- Two of these rods carry a pipe welding machine's sliding carriage, and each is also the fixed piston rod of a travelling cylinder.
- Datum: the frame's middle; x toward the fixed clamps.
- The frame's end plates face each other at x = ±564. An M16 × 45 screw comes through each, 10 mm thick.
- Bearings, oil seals and wipers for a 45 mm rod slide along it.
- A piston 60 mm long is centred at x = -231, between retaining rings for a 45 mm shaft. It pushes with up to 19.8 kN either way.
- The last clamp's bush has a 32 mm bore and starts at x = 496. Clamp and collar end at x = 559, shims fill the rest, and the screw must clamp them all.
- 200 kg of pipe on the carriage loads each rod with 980 N at mid-span. Pipe ends may be offset by 1.9 mm at most.
- Rain, grit and knocks.
- 300 a year.

Seals and bearings set the diameter at 45 mm, and stiffness agrees. Taken as pinned over 1,128 mm, the rod sags 980 × 1,128³ / (48 × 210,000 × 201,000) = 0.7 mm. A 35 mm rod would sag 1.9 mm and could use up the whole offset.

C45 is turned between centres and induction hardened along the sliding length, against knocks. It is then ground and hard chromed, against rust and wear under the seals.

Two grooves of 42.5 mm diameter hold the piston's rings. Each groove's wall has 166 mm² and sees 19,800 / 166 = 119 MPa.

At x = 496 the rod steps down to a 32 mm journal, and the shoulder locates the last clamp. The journal ends at 558.5, 0.5 mm short of the collar's face, so the screw clamps the stack and doesn't pull up on the rod.

Tapers 4 mm long at both ends of the 45 mm length let the seals slide on uncut. The M16 threads are 40 mm deep.

CAD program (build123d, mm):

```python
"""Guide rod. Its z is the frame's x, with z = 0 at the frame's middle."""

from math import acos, sin, tan
from build123d import *

Z = Vector(0, 0, 1)
ORIGIN = (0, 0, 0)
CUT = Mode.SUBTRACT
ROD_D = 45
STROKE = 200
ROD_PLAY, CLIP_GROOVE = 0.08, (42.5, 1.85)  # the rods are ground so far under size, and chromed up to f7; DIN 471 groove
SKID_X = 564
CLAMP_X = (-525, -137, 181, 525)
JAW_W = 48
THRUST_T = 10
JOURNAL_D, JOURNAL_R, ANCHOR_T = 32, 0.8, 5
ROD_SHOULDER, ROD_END = CLAMP_X[3] - JAW_W / 2 - ANCHOR_T, CLAMP_X[3] + JAW_W / 2 + THRUST_T - 0.5  # the rod ends short, so that its screw clamps the last jaw to the shoulder
PISTON_L = 60
BARREL_X = (CLAMP_X[0] + CLAMP_X[1]) / 2
PISTON_X = BARREL_X + STROKE / 2
CLIP_Z = (PISTON_X - PISTON_L / 2 - CLIP_GROOVE[1], PISTON_X + PISTON_L / 2)
G18, G14, G38 = 9.73, 13.16, 16.66  # ISO 228 pipe threads
PITCH = {3: 0.5, 4: 0.7, 5: 0.8, 6: 1, 8: 1.25, 10: 1.5, 12: 1.75, 16: 2, G18: 0.907, G14: 1.337, G38: 1.337, 19.05: 1.588}
TAP_DRILL = {3: 2.5, 4: 3.3, 5: 4.2, 6: 5, 8: 6.8, 10: 8.5, 12: 10.2, 16: 14, G18: 8.8, G14: 11.8, G38: 15.5, 19.05: 17.5}


def at(point, way=Z, across=None):
    """A place whose z points along way."""
    return Plane(origin=point, z_dir=way, x_dir=across).location


def outline(*corners):
    """A face through corners (x, y) or (x, y, radius)."""
    points, turns = [Vector(*c[:2]) for c in corners], []
    for k, (corner, p) in enumerate(zip(corners, points)):
        if len(corner) < 3:
            turns.append((p, p))
            continue
        back, on = (points[k - 1] - p).normalized(), (points[(k + 1) % len(points)] - p).normalized()
        half, r = acos(back.dot(on)) / 2, corner[2]
        turns.append((p + back * (r / tan(half)), p + (back + on).normalized() * (r / sin(half) - r), p + on * (r / tan(half))))
    edges = []
    for turn, following in zip(turns, turns[1:] + turns[:1]):
        if len(turn) == 3:
            edges.append(Edge.make_three_point_arc(*turn))
        if (turn[-1] - following[0]).length > 1e-6:
            edges.append(Edge.make_line(turn[-1], following[0]))
    face = Face(Wire(edges))
    return face if face.normal_at().Z > 0 else outline(*corners[::-1])


def turned(*profile, mode=Mode.ADD):
    """Revolves corners (radius, z) about z."""
    revolve(Plane.XZ * outline(*profile), Axis.Z, mode=mode)


def boss(d, length, points=(ORIGIN,), way=Z, mode=Mode.ADD):
    with Locations(*[at(p, way) for p in points]):
        Cylinder(d / 2, length, align=(Align.CENTER, Align.CENTER, Align.MIN), mode=mode)


def drill(d, depth, points=(ORIGIN,), way=Z, sink=0):
    """Holes from points along way; sink: the size of the ISO 10642 screw that lies flush in them."""
    boss(d, depth, points, way, CUT)
    if sink:
        with Locations(*[at(p, way) for p in points]):
            Cone(1.12 * sink, d / 2, 1.12 * sink - d / 2, align=(Align.CENTER, Align.CENTER, Align.MIN), mode=CUT)


def tap(d, depth, points=(ORIGIN,), way=Z):
    """Blind threads; the tap drill goes three pitches deeper."""
    drill(TAP_DRILL[d], depth + round(3 * PITCH[d]), points, way)
    drill(d, depth, points, way)


def groove(d0, d1, z0, width):
    turned((d0 / 2, z0), (d1 / 2, z0), (d1 / 2, z0 + width), (d0 / 2, z0 + width), mode=CUT)


floor, width = CLIP_GROOVE
r, journal = (ROD_D - ROD_PLAY) / 2, (JOURNAL_D - ROD_PLAY) / 2
with BuildPart() as part:
    turned((0, -SKID_X), (r - 1.5, -SKID_X), (r, 4 - SKID_X), (r, ROD_SHOULDER - 4), (r - 1.5, ROD_SHOULDER),  # with lead-ins for the seals
           (journal, ROD_SHOULDER, JOURNAL_R), (journal, ROD_END - 1), (journal - 1, ROD_END), (0, ROD_END))
    for z in CLIP_Z:
        groove(floor, ROD_D, z, width)
    tap(16, 40, [(0, 0, -SKID_X)])
    tap(16, 40, [(0, 0, ROD_END)], -Z)

result = part.part
```
